A camera drone that must stay up for 25 minutes needs a propeller turning anticlockwise from above, giving 3.1 N at 4,000 rpm in a hover and 10 N at 7,200 rpm. It sits on a motor's 14 mm face, from which rise a 9 mm boss with flats 7 mm apart, 2.8 mm high, and an M6 stud 14 mm high, threaded from 6 mm up; a 16 mm nut on a 10 × 0.7 mm washer clamps it. The next motor's axis is 325 mm away and carries an equal propeller, and the motors of the other hand have a 10 mm boss with flats 6.4 mm apart, on which this one must not seat; 4,000 a year.

The twisted blades and the keyed hub come out of one mould, in PA6-GF30 for stiffness.

A diameter of 270 mm leaves 55 mm between neighbouring discs. Outboard of mid-span the three blades follow a pitch of 114 mm: 14.5 degrees at 70 mm radius, 8.6 at 120. The chord is widest, about 32 mm, near 36 mm radius and narrows to a rounded tip.

Each blade lifts 3.3 N, acting about 90 mm outside the hub. At the hub's edge the section is about 13 × 3.3 mm, with a modulus near 0.08 × 13 × 3.3² = 11 mm³, so bending gives 27 MPa. Centrifugal pull adds to that.

The hub is 21.5 mm across and 9 mm high. Its recess is 9.3 mm across with flats 7.15 mm apart, so the other hand's 10 mm boss can't enter. The nut sinks into a 16.6 mm pocket, which leaves 3.3 mm of hub clamped above the boss recess. A ring of coring underneath thins the hub for moulding.

CAD program (CadQuery, mm):

```python
"""Propeller CCW."""

import math
import cadquery as cq

DRAFT = 1
SEAT_Z = 26
DRIVE_TOP = 28.8
CCW, CW = 1, -1  # the hand of a rotor, and of its thread: the propeller's drag tightens the nut
DRIVE = {CCW: (9, 7), CW: (10, 6.4)}  # diameter and flats: a propeller seats only on a bell of its own hand
PROP_R, BLADES, HUB_D, HUB_HIGH, HUB_BORE, HUB_PLAY = 135, 3, 21.5, 9, 6.2, 0.15
BLADE = [(7, 11, 22, 3.6, 4.6), (14, 15.5, 25, 3.1, 5.2), (24, 26, 26, 2.7, 6.8), (36, 32, 24.5, 2.6, 7.7), (50, 30.5, 20, 2.4, 7.6),
         (70, 26.5, 14.5, 2.1, 7.4), (100, 19, 10.3, 1.6, 7.4), (120, 13.5, 8.6, 1.3, 7.6), (136, 8.6, 7.6, 1.1, 7.8)]  # radius, chord, angle, thickness, height
TRAILING_EDGE, CAMBER, TIP_R = 0.5, 0.04, 6.5
HUB_POCKET = (6.6, 8.8, 4.3)  # radii and depth of the coring under the hub
NUT_D = 16
NUT_SEAT = HUB_HIGH - 2.7  # washer and nut are sunk into the hub


def faired(rows, count):
    """Rows at even steps of their first size, on smooth curves through the given rows."""
    steps = [b[0] - a[0] for a, b in zip(rows, rows[1:])]
    rates = [[(v - u) / h for u, v in zip(a, b)] for a, b, h in zip(rows, rows[1:], steps)]
    slopes = [rates[0], *([(p * k + q * h) / (h + k) for p, q in zip(a, b)] for a, b, h, k in zip(rates, rates[1:], steps, steps[1:])), rates[-1]]
    out = []
    for i in range(count):
        s, k = i * sum(steps) / (count - 1), 0
        while k < len(steps) - 1 and s > steps[k]:
            s, k = s - steps[k], k + 1
        t, h = s / steps[k], steps[k]
        out.append([(1 + 2 * t) * (1 - t) ** 2 * a + t * (1 - t) ** 2 * h * p + t * t * (3 - 2 * t) * b + t * t * (t - 1) * h * q
                    for a, b, p, q in zip(rows[k], rows[k + 1], slopes[k], slopes[k + 1])])
    return out


def camber_line(row, lift=0.0):
    """Control points of a blade section's mean line, from its round leading edge; lift 1 gives its back, -1 its face."""
    r, chord, angle, thick, z = row
    c, s = chord * math.cos(math.radians(angle)), chord * math.sin(math.radians(angle))
    return [cq.Vector(r, c * (0.5 - u), z + s * (0.5 - u) + chord * CAMBER * bow + lift * full / 2)
            for u, bow, full in ((0, 0, 0), (0.01, 0.1, 1.1 * thick), (0.25, 1.4, 1.2 * thick), (0.6, 1.3, thick), (1, 0, TRAILING_EDGE))]


def make_blade():
    sections = []
    for row in faired(BLADE, 20):
        back, face = camber_line(row, 1), camber_line(row, -1)
        sections.append(cq.Wire.assembleEdges([
            cq.Edge.makeBezier(back),
            cq.Edge.makeLine(back[-1], face[-1]),
            cq.Edge.makeBezier(face[::-1]),
        ]))
    # the rounded tip
    tip = (
        cq.Workplane()
        .box(TIP_R, 4 * TIP_R, 2 * HUB_HIGH, centered=(False, True, False))
        .translate((PROP_R - TIP_R / 2, 0, 0))
        .cut(cq.Workplane().center(PROP_R - TIP_R, 0).circle(TIP_R).extrude(2 * HUB_HIGH))
    )
    return cq.Workplane(obj=cq.Solid.makeLoft(sections)).cut(tip)


hand = CCW

drive, flats = DRIVE[hand]
rotor = (
    cq.Workplane(obj=cq.Solid.makeCone(HUB_D / 2, HUB_D / 2 - HUB_HIGH * math.tan(math.radians(DRAFT)), HUB_HIGH))
    .rotate((0, 0, 0), (0, 0, 1), 60)
    .faces(">Z").edges().fillet(0.8)
)

blade = make_blade()
for i in range(BLADES):
    rotor = rotor.union(blade.rotate((0, 0, 0), (0, 0, 1), i * 360 / BLADES))

# the seat for the bell's flats
seat_high = DRIVE_TOP - SEAT_Z + 0.2
seat = (
    cq.Workplane().circle(drive / 2 + HUB_PLAY).extrude(seat_high)
    .intersect(cq.Workplane().rect(HUB_D, flats + HUB_PLAY).extrude(seat_high))
)
bore = cq.Workplane().circle(HUB_BORE / 2).extrude(HUB_HIGH)
nut = cq.Solid.makeCone(NUT_D / 2 + 0.3, NUT_D / 2 + 0.4, HUB_HIGH, pnt=cq.Vector(0, 0, NUT_SEAT))

ribs = [cq.Location((0, 0, 0), (0, 0, 1), i * 360 / BLADES) * cq.Location((HUB_D / 4, 0, 0)) for i in range(BLADES)]
coring = (
    cq.Sketch()
    .circle(HUB_POCKET[1])
    .circle(HUB_POCKET[0], mode="s")
    .push(ribs)
    .rect(HUB_D / 2, 2.4, mode="s")
)
pockets = cq.Workplane().placeSketch(coring).extrude(HUB_POCKET[2], taper=DRAFT)

rotor = rotor.cut(seat).cut(bore).cut(nut).cut(pockets)
if hand == CW:
    rotor = rotor.mirror("XZ")

result = rotor
```
